A camera pedestal stands on a robot's deck of 1.5 mm sheet, which would buckle if the pedestal's screws pulled on it alone. Two beams under the deck, one for each pair of screws, have to spread that pull toward the body's sides. On each beam the two M6 screws come up from below, 123 mm to each side of the robot's centre line, and each pulls up with as much as 450 N when someone leans on the camera. The body's sides are 304 mm from the centre line, and cables begin 30 mm below the deck. A 40 mm cable hole lies midway between the beams, which are 130 mm apart. It is dry there. We need 80 a year.

The beam should reach close to the body's sides, where the deck is stiff, so I make it 570 mm long. In the worst case the deck bears only on its ends. Each screw then bends it with 450 × (285 − 123) = 73 N·m.

A flat strip of 40 × 3 mm has a section modulus of 60 mm³ and would see 1,200 MPa. A 40 × 20 × 3 mm channel has about 560 mm³ at the screw hole, which gives 130 MPa. 6061-T6 yields at about 240.

The web lies flat against the deck and the legs point down, so the screw heads sit between them. At 20 mm deep, the channel stays above the cables. It is a stock section, so each beam takes two saw cuts and two 6.6 mm holes. It needs no finish in the dry.

The model, in CadQuery:

```python
"""Deck beam."""

import cadquery as cq

PEDESTAL_SCREWS = [(s * 123, t * 65) for s in (-1, 1) for t in (-1, 1)]
BEAM, BEAM_L = (40, 20, 3), 570  # two channels under the deck spread the pedestal's pull over its width
CLEAR = {2.5: 2.9, 3: 3.4, 4: 4.5, 5: 5.5, 6: 6.6, 8: 9, 10: 11, 12: 13.5}


def mirrored(half):
    return half + [(-a, b) for a, b in half[::-1]]


BEAM_SECTION = mirrored([(BEAM[0] / 2, 0), (BEAM[0] / 2, -BEAM[1]), (BEAM[0] / 2 - BEAM[2], -BEAM[1]), (BEAM[0] / 2 - BEAM[2], -BEAM[2])])

result = (
    cq.Workplane("YZ")
    .polyline(BEAM_SECTION)
    .close()
    .extrude(BEAM_L / 2, both=True)
    .copyWorkplane(cq.Workplane("XY"))
    .pushPoints([(x, 0) for x, y in PEDESTAL_SCREWS[::2]])
    .hole(CLEAR[6], BEAM[2])
)
```
